A 25 kg unmanned helicopter flies on two blades at 1,400 rpm. This is the blade's body, without its fittings.

- Tip 1,050 mm from the mast. The blade hangs on an upright bolt 92 mm from it, through a bush of 12 mm, and swings about that bolt to fold.
- Two metal cheeks grip the root, 8 mm apart, reaching 100 mm outward from the bolt and 32 mm wide. M3 screws pass them 36, 60 and 84 mm out.
- Ballast: thirteen brass slugs, 55 × 10 × 4 mm, shut in by a flush wooden strip.
- Two plywood skins, 796 × 50 × 0.6 mm, may close hollows, flush.
- With fittings, the centre of mass must lie ahead of the quarter chord, against flutter.
- Pull at the bolt: 5.4 kN. Lift: 125 N a blade.
- Rain. 80 a year, in matched pairs.

Spruce is strong along its grain for its weight, and a board can be routed from both sides without a mould. The chord is 80 mm with a symmetrical section, 14% thick. That asks for a mean lift coefficient of only about 0.3.

Balance decides the inside. Solid wood behind the spar would draw the centre of mass too far back, so two rows of four bays, each 189 × 19 mm, are cut through. A spar of 27 mm stays in front, with ribs of 8 mm and a stringer of 4 mm between the bays. The slugs lie 10 mm behind the leading edge, each in its own pocket, so each pulls against end grain. By estimate the painted blade with fittings balances at 24.8% of the chord.

At the first bay, beside a slug's pocket, 5.1 kN act on 235 mm² of wood: 22 MPa, where clear spruce bears about 80. The root is flat and 8 mm thick for 104 mm, to take the cheeks. Shallow rebates let the skins lie flush. A first pair is still to be whirl-tested.

CAD program (CadQuery, mm):

```python
"""Main blade. Each nose weight has a pocket of its own, and pulls against the end grain. Behind the spar the blade is hollow"""

import math
import cadquery as cq

SIDES = (1, -1)  # above, below
ROTOR_R = 1050
CHORD = 80
BOLT_U = 92
BLADE_THICKNESS = 0.14
BLADE_TRAILING = 1.0
BLADE_NOSE = 22
ROOT_R = 16
ROOT_T = 8
ROOT_FLAT = 104
ROOT_BUSH_D = 12
BLADE_SHOULDER = (30, 60, 150)  # where the neck ends, and where leading and trailing edge reach full chord
CHEEK_SCREWS = (36, 60, 84)
WEIGHT, WEIGHTS, WEIGHT_PITCH, WEIGHT_END, WEIGHT_BEHIND, GLUE = (55, 10, 4), 13, 62, 926, 10, 0.1  # nose weights: their end from the bolt, their middle from the leading edge
PLY_T, PLY_X, PLY_BEHIND, PLY_LAP, PLY_R, PLY_PLAY = 0.6, (150, 946), (23, 73), 4, 1, 0.25  # blade skins: their ends from the bolt, their edges from the leading edge
BAYS, BAY_RIB, BAY_STRINGER, BAY_R = 4, 8, 4, 6.5  # two rows of empty bays between the skins
CLEAR = {3: 3.4, 4: 4.5, 5: 5.5, 6: 6.6}


def half_thickness(t, chord, thickness):
    """Of a symmetric NACA section, at the share t of its chord."""
    return 5 * thickness * chord * (0.2969 * math.sqrt(t) - 0.126 * t - 0.3516 * t**2 + 0.2843 * t**3 - 0.1036 * t**4)


def airfoil(chord, thickness, trailing):
    """Points (behind the leading edge, half thickness) of the section, with a blunt trailing edge."""
    return [(chord * t, half_thickness(t, chord, thickness) + t * trailing / 2) for t in ((1 - math.cos(math.pi * k / 24)) / 2 for k in range(25))]


def neck_outline(chord, nose, root_r, shoulder, span):
    """The blade seen from above, about its bolt, as a tall block."""
    neck, lead, trail = shoulder
    return (
        cq.Workplane("XY", origin=(0, 0, -chord))
        .moveTo(0, -root_r)
        .lineTo(neck, -root_r)
        .lineTo(lead, -nose - 1)
        .lineTo(span + 1, -nose - 1)
        .lineTo(span + 1, chord - nose + 1)
        .lineTo(trail, chord - nose + 1)
        .lineTo(neck, root_r)
        .lineTo(0, root_r)
        .threePointArc((-root_r, 0), (0, -root_r))
        .close()
        .extrude(2 * chord)
        .edges(cq.selectors.BoxSelector((neck - 1, -root_r - 1, -1), (neck + 1, root_r + 1, 1)))
        .fillet(root_r)
    )


def blade(span, chord, thickness, trailing, nose, root_r, root_t, root_flat, shoulder, bore):
    """The bolt is at the origin, the leading edge to -y."""
    half = [(y - nose, z) for y, z in airfoil(chord, thickness, trailing)]
    tip = span - thickness * chord / 2
    end_tangent = (cq.Vector(*half[-1]) - cq.Vector(*half[-2])).normalized()
    upper = (
        cq.Workplane("YZ", origin=(tip, 0, 0))
        .spline(half, tangents=[cq.Vector(0, 1, 0), end_tangent], scale=False)
        .lineTo(half[-1][0], 0)
        .close()
    )
    top = upper.extrude(-(tip + root_r + 1))
    rounded_tip = upper.toPending().revolve(180, (0, 0, 0), (1, 0, 0))
    wing = (
        top.union(top.mirror("XY"))
        .union(rounded_tip)
        .intersect(neck_outline(chord, nose, root_r, shoulder, span))
    )
    for s in SIDES:
        low, high = sorted((s * root_t / 2, s * chord))
        wing = wing.cut(
            cq.Workplane("XY")
            .box(root_flat + 2 * root_r, 2 * chord, high - low, centered=False)
            .translate((-2 * root_r, -chord, low))
        )
    return wing.cut(cq.Workplane("XY", origin=(0, 0, -chord / 2)).circle(bore / 2).extrude(chord))


MAIN_BLADE = (ROTOR_R - BOLT_U, CHORD, BLADE_THICKNESS, BLADE_TRAILING, BLADE_NOSE, ROOT_R, ROOT_T, ROOT_FLAT, BLADE_SHOULDER, ROOT_BUSH_D)
WEIGHT_Y, WEIGHT_FACE = WEIGHT_BEHIND - BLADE_NOSE, WEIGHT[2] / 2 + GLUE
WEIGHT_XS = [WEIGHT_END - WEIGHT[0] / 2 - k * WEIGHT_PITCH for k in range(WEIGHTS)]
WEIGHT_POCKET = (WEIGHT[0] - WEIGHT[1], WEIGHT[1] + 2 * GLUE)  # between centres, width
COVER_X = (WEIGHT_XS[-1] - WEIGHT[0] / 2 - 10, WEIGHT_END + 10)
COVER_GROOVE = (COVER_X[1] - COVER_X[0], WEIGHT_POCKET[1])
PLY = (PLY_X[1] - PLY_X[0], PLY_BEHIND[1] - PLY_BEHIND[0])
PLY_AT = (sum(PLY_X) / 2, sum(PLY_BEHIND) / 2 - BLADE_NOSE)
BAY = ((PLY[0] - (BAYS + 1) * BAY_RIB) / BAYS, (PLY[1] - 2 * PLY_LAP - BAY_STRINGER) / 2)


def blade_top(y):
    """The height of the main blade's upper face."""
    t = (y + BLADE_NOSE) / CHORD
    return half_thickness(t, CHORD, BLADE_THICKNESS) + t * BLADE_TRAILING / 2


def ply_layer(under, over, play=0):
    """What lies so far under and over the upper face within a skin's outline."""
    ys = [PLY_AT[1] + k * (PLY[1] + PLY_LAP) / 10 for k in range(-5, 6)]
    inner, outer = ([(y, blade_top(y) + z) for y in ys] for z in (-under, over))
    outline = (
        cq.Workplane("XY", origin=(PLY_AT[0], PLY_AT[1], 0))
        .rect(PLY[0] + 2 * play, PLY[1] + 2 * play)
        .extrude(ROOT_T)
        .edges("|Z")
        .fillet(PLY_R)
    )
    return (
        cq.Workplane("YZ", origin=(PLY_AT[0] - PLY[0], 0, 0))
        .spline(inner)
        .lineTo(*outer[-1])
        .spline(outer[-2::-1], includeCurrent=True)
        .close()
        .extrude(2 * PLY[0])
        .intersect(outline)
    )


shape, rebate = blade(*MAIN_BLADE), ply_layer(PLY_T + GLUE, PLY_T, PLY_PLAY)

weight_pockets = (
    cq.Workplane("XY", origin=(0, 0, -WEIGHT_FACE))
    .pushPoints([(x, WEIGHT_Y) for x in WEIGHT_XS])
    .slot2D(sum(WEIGHT_POCKET), WEIGHT_POCKET[1])
    .extrude(2 * WEIGHT_FACE)
)
cover_groove = (
    cq.Workplane("XY", origin=(sum(COVER_X) / 2, WEIGHT_Y, -WEIGHT_FACE))
    .slot2D(sum(COVER_GROOVE), COVER_GROOVE[1])
    .extrude(-ROOT_T)
)
bays = (
    cq.Workplane("XY", origin=(PLY_AT[0], PLY_AT[1], -ROOT_T))
    .rarray(BAY[0] + BAY_RIB, BAY[1] + BAY_STRINGER, BAYS, 2)
    .rect(*BAY)
    .extrude(2 * ROOT_T)
    .edges("|Z")
    .fillet(BAY_R)
)
cheek_holes = (
    cq.Workplane("XY", origin=(0, 0, -ROOT_T / 2))
    .pushPoints([(x, 0) for x in CHEEK_SCREWS])
    .circle(CLEAR[3] / 2)
    .extrude(ROOT_T)
)

result = (
    shape.cut(weight_pockets)
    .cut(cover_groove)
    .cut(bays)
    .cut(rebate)
    .cut(rebate.mirror("XY"))
    .cut(cheek_holes)
)
```
